- A flat steel tie plate hangs on this pin and pulls along its own length with up to 21 kN, square to the pin.
- Datum: the face of a steel pad that the plate lies against.
- Plate: 6 thick, with an eye of 25.
- Beyond the plate, 6 from the datum, lies an insulating sheet that must not be pressed.
- Behind the datum: a reamed bore of 22 through 11 mm of S355 (the pad and a tube's wall), countersunk to 23 at its mouth. The tube behind is hollow, with 40 free.
- The pin goes in before the plate, must stay put when the plate is taken off, and can't be reached from behind.
- Dry indoor air; 3,600 a year.

Nothing can be fastened from behind, so the pin holds by a press fit. Its body is 22.03 in the 22 bore. A taper 2 long, down to about 21, starts it straight. The body is 13 long, so the full diameter runs through all 11 mm of steel and only the taper stands out behind.

The head fills the plate's eye: 24.9 in 25, so the plate slips on with 0.1 of play. It is 5.5 high, which stops 0.5 short of the insulating sheet. Its shoulder overlaps the 23 mouth and sets the depth when pressing. A 1 mm chamfer leads the eye on.

In shear the body sees 21,000 / 380 mm² = 55 MPa. The eye bears on 4.5 mm of head with 21,000 / (24.9 x 4.5) = 187 MPa, so I take C45. It is a plain turned part, zinc plated with the press fit masked.

The model, in CadQuery:

```python
"""Tie pin. Its shoulder lies on z = 0."""

import cadquery as cq

TIE_EYE, TIE_PLAY, PIN_HEAD_H, PIN_EDGE = 25, 0.1, 5.5, 1  # the yoke sheet shuts the head in
PIN_HOLE = 22
PIN_GRIP = 0.03
PIN_L = 13
PIN_LEAD = (0.5, 2)

head, body, (taper, lead) = (TIE_EYE - TIE_PLAY) / 2, (PIN_HOLE + PIN_GRIP) / 2, PIN_LEAD

result = (
    cq.Workplane("XZ")
    .polyline([
        (0, -PIN_HEAD_H),
        (head, -PIN_HEAD_H),
        (head, 0),
        (body, 0),
        (body, PIN_L - lead),
        (body - taper, PIN_L),
        (0, PIN_L),
    ])
    .close()
    .revolve(360, (0, 0, 0), (0, 1, 0))
    .faces("<Z")
    .edges("%CIRCLE")
    .chamfer(PIN_EDGE)
)
```
